- Closes the right end of an air-cooled condenser, holds its tubes and stands it on the cabinet's floor.
- Datum: the fins' front face, the floor, and the fins' end face. The fin block is 88 mm deep and reaches from 8.6 to 308.6 mm above the floor.
- 40 copper tubes of 9.53 mm pass through and are expanded in place. Rows lie 11, 33, 55 and 77 mm back. Rows one and three start 31.1 mm up, two and four 16.1 mm up; each has ten tubes, 30 mm apart.
- Floor threads M5: 47 and 95 mm back, 19.8 mm outward.
- The fan shroud's flange laps the plate's outside from 90 mm back. Its M4 screws, put in from outside, are 98 mm back, 58.6 and 258.6 mm up.
- An air duct begins 1 mm ahead of the fins; the cabinet ends 32.5 mm outward.
- Carries about 6 kg, in warm, dusty air.
- 150 yearly.

One bent sheet can be tube plate, foot and shroud mount together. I cut it by laser from 1.5 mm galvanised steel, which needs no paint, and bend it once. A laser places all 40 holes without a tool, which suits 150 a year.

The tube holes are 9.63 mm, 0.1 mm over the tube: the hairpins slide through, then grip when they are expanded. Neighbouring holes keep about 17 mm of metal between them. Six kilograms on the 132 mm² left at the height of two holes is under 1 MPa.

The foot points outward, because the fins lie against the inner face. It is 27.8 mm long, which takes the floor screws and stays inside the cabinet's side. Its two holes are 6 mm for M5.

The front edge ends level with the fins, since the duct begins there. At the back the plate runs 19 mm past the fins, as a strip for the shroud. Two 5.4 mm holes there take clinch nuts, because nobody can hold a loose nut inside once the shroud is on.

The model, in FreeCAD:

```python
"""Right end plate. The fins' front face lies at x = 328, and back is -x; y runs outward from the fins' end face, z up from the floor."""

import math
import FreeCAD as App
import Part
from FreeCAD import Vector

PX = Vector(1, 0, 0)
PY = Vector(0, 1, 0)
UP = Vector(0, 0, 1)
FRAME_HOLE = 6
CLINCH_HOLE = 5.4
TUBE = 25.4
FRAME_W = 495
PAD_T = 2
CASTER_T = 8
BASE_Z = PAD_T + CASTER_T
FLOOR_Z = BASE_Z + TUBE
SIDE_Y = FRAME_W / 2
POST_Y = SIDE_Y - TUBE / 2
BEND_R = 1.5
COIL_TUBE, TUBE_PITCH, ROW_TUBES, ROW_PITCH, ROWS = 9.53, 30, 10, 22, 4
FIN_X = (328 - ROWS * ROW_PITCH, 328)
FIN_Y = (-75, 215)
FIN_Z = (44, 344)
PASSES = [[(FIN_X[1] - ROW_PITCH * (row + 0.5), FIN_Z[0] + TUBE_PITCH * (k + 0.75 - row % 2 / 2)) for k in range(ROW_TUBES)] for row in range(ROWS)]
END_PLATE_T, END_PLATE_X = 1.5, 221
CONDENSER_FEET, CONDENSER_SCREW_X = (FIN_Y[0] - 14, POST_Y), (233, 281)
SHROUD_END = FIN_X[0] - 2
SHROUD_SCREWS = [(SHROUD_END - 8, z) for z in (94, 294)]


def drill(shape, starts, way, d, depth):
    return shape.cut([Part.makeCylinder(d / 2, depth, start, way) for start in starts])


def folded(foot, height, thickness, width, radius=BEND_R):
    """Sheet with a foot along y and a wall along z, reaching width along x."""
    def at(y, z):
        return Vector(END_PLATE_X, y, z)

    t, c = thickness, radius + thickness
    outer, inner = c - c * math.sqrt(0.5), c - radius * math.sqrt(0.5)
    edges = [
        Part.LineSegment(at(foot, 0), at(c, 0)),
        Part.Arc(at(c, 0), at(outer, outer), at(0, c)),
        Part.LineSegment(at(0, c), at(0, height)),
        Part.LineSegment(at(0, height), at(t, height)),
        Part.LineSegment(at(t, height), at(t, c)),
        Part.Arc(at(t, c), at(inner, inner), at(c, t)),
        Part.LineSegment(at(c, t), at(foot, t)),
        Part.LineSegment(at(foot, t), at(foot, 0)),
    ]
    return Part.Face(Part.Wire([e.toShape() for e in edges])).extrude(PX * width)


ALL_PASSES = [p for row in PASSES for p in row]

t, screws = END_PLATE_T, CONDENSER_FEET[1] - FIN_Y[1]
plate = folded(screws + 8, FIN_Z[1] + 5 - FLOOR_Z, t, FIN_X[1] - END_PLATE_X)
plate = drill(plate, [Vector(x, 0, z - FLOOR_Z) for x, z in ALL_PASSES], PY, COIL_TUBE + 0.1, t)
plate = drill(plate, [Vector(x, 0, z - FLOOR_Z) for x, z in SHROUD_SCREWS], PY, CLINCH_HOLE, t)
plate = drill(plate, [Vector(x, screws, 0) for x in CONDENSER_SCREW_X], UP, FRAME_HOLE, t)

result = plate
Part.show(result)
```
